Turns a 4 mm cable from a crawler's nose plug upward into a conduit.
- Datum: the plug's horizontal axis, and the end face of its 30 mm round steel shell.
- From that face a hollow 13.9 mm spigot stands out 3.5 mm. This joint is permanent and carries the elbow.
- Above, a conduit head with a 22 mm spigot, 10 long, comes down on a vertical axis 12.5 mm ahead of the face. Its shoulder, 30 mm across, rests 38 mm above the plug's axis. This joint must come apart for service.
- Nothing limits the room below. In front, the lowered camera's light ring comes within 69 mm of the shell's face, and hangs to 23 mm above the plug's axis.
- It is the first thing to hit an obstacle at the nose.
- Under 10 m of sewage it has to keep the cable's way dry.
- 50 a year.

A bent tube can't turn within 12.5 mm, so I make a small pot: a 30 mm round bar, bored from above and entered from the side. Stainless 316 stands knocks and can be brazed to the steel plug.

The pot is 50 mm tall. Its 22 mm bore goes 42 deep, which leaves 4 mm walls, 1.5 mm behind the flat, and an 8 mm floor. The lower edge is rounded to 10 mm.

A flat is milled 12.5 mm behind the vertical axis, up to 16 mm above the plug's axis. It is 16.6 mm wide, and the middle of the shell's face bears on it. A 14 mm hole there takes the spigot with 0.06 mm all round, a good gap for silver brazing. It opens straight into the bore, and the cable turns upward inside.

At the top, a groove in the bore holds a 1.5 mm O-ring round the conduit head's spigot. An M3 set screw locks that spigot. It lies above the ring, on the wet side, so its thread can't leak into the bore.

The model, in build123d:

```python
"""Elbow."""

from build123d import *

LEAD = 0.5  # lead-in chamfer
GROOVE = {1: (1.4, 0.75), 1.5: (2, 1.15), 2: (2.7, 1.55)}  # O-ring cord: width and depth of its groove
BODY_FRONT = -140
SHELL_D = 30
SHELL_END = 52.5
SHELL_TIP_D = 14
ELBOW_Y = -205
ELBOW_D = 30
ELBOW_BORE = 22
ELBOW_TOP = 38
ELBOW_BOTTOM = -12
ELBOW_SCREW_Z = ELBOW_TOP - 3.2
ELBOW_RING_Z = ELBOW_TOP - 7.5
ELBOW_FLAT = BODY_FRONT - SHELL_END - ELBOW_Y
X = Vector(1, 0, 0)
Y = Vector(0, 1, 0)
UP = (Align.CENTER, Align.CENTER, Align.MIN)


def section(*points):
    """Half section of a round piece through (r, z) points, to revolve about z."""
    return Face(Wire.make_polygon([(r, 0, z) for r, z in points]))


def facing(normal, points):
    """Places on a face that looks along normal."""
    return Locations(*[Location(Plane(p, z_dir=normal)) for p in points])


def cut_round(*points):
    """Cuts the round hollow with this (r, depth) wall at each place."""
    add(Solid.revolve(section((0, -points[0][1]), *[(r, -d) for r, d in points], *([(0, -points[-1][1])] if points[-1][0] else [])), 360, Axis.Z), mode=Mode.SUBTRACT)


def drilled(d, depth):
    cut_round((d / 2, 0), (d / 2, depth))


def seat(*steps, lead=LEAD):
    """A bore with a lead-in; steps are (diameter, depth from the face), and a third size gives a further step its own lead-in."""
    wall, top = [], 0
    for d, depth, *edge in (steps[0] + (lead,), *steps[1:]):
        wall += [*[(d / 2 + c, top) for c in edge], (d / 2, top + sum(edge)), (d / 2, depth)]
        top = depth
    cut_round(*wall)


def elbow_blank():
    """z = 0 is the plug's axis and y = 0 the conduit head's; the shell's end face lies at y = 12.5."""
    with BuildPart() as elbow:
        with Locations((0, 0, ELBOW_BOTTOM)):
            Cylinder(ELBOW_D / 2, ELBOW_TOP - ELBOW_BOTTOM, align=UP)
        fillet(elbow.edges().group_by(Axis.Z)[0], 10)
        with Locations((0, 0, ELBOW_TOP)):
            seat((ELBOW_BORE, ELBOW_TOP + 4))
        with Locations((0, 0, ELBOW_RING_Z)):
            Cylinder(ELBOW_BORE / 2 + GROOVE[1.5][1], GROOVE[1.5][0], mode=Mode.SUBTRACT)
    return elbow.part


with BuildPart() as elbow:
    add(elbow_blank())
    with Locations((0, ELBOW_FLAT, ELBOW_BOTTOM)):
        Box(ELBOW_D, ELBOW_D, SHELL_D / 2 + 1 - ELBOW_BOTTOM, align=(Align.CENTER, Align.MIN, Align.MIN), mode=Mode.SUBTRACT)
    with facing(Y, [(0, ELBOW_FLAT, 0)]):
        drilled(SHELL_TIP_D, 6)
    with facing(-X, [(-ELBOW_D / 2, 0, ELBOW_SCREW_Z)]):
        drilled(3, ELBOW_D / 2)

result = elbow.part
```
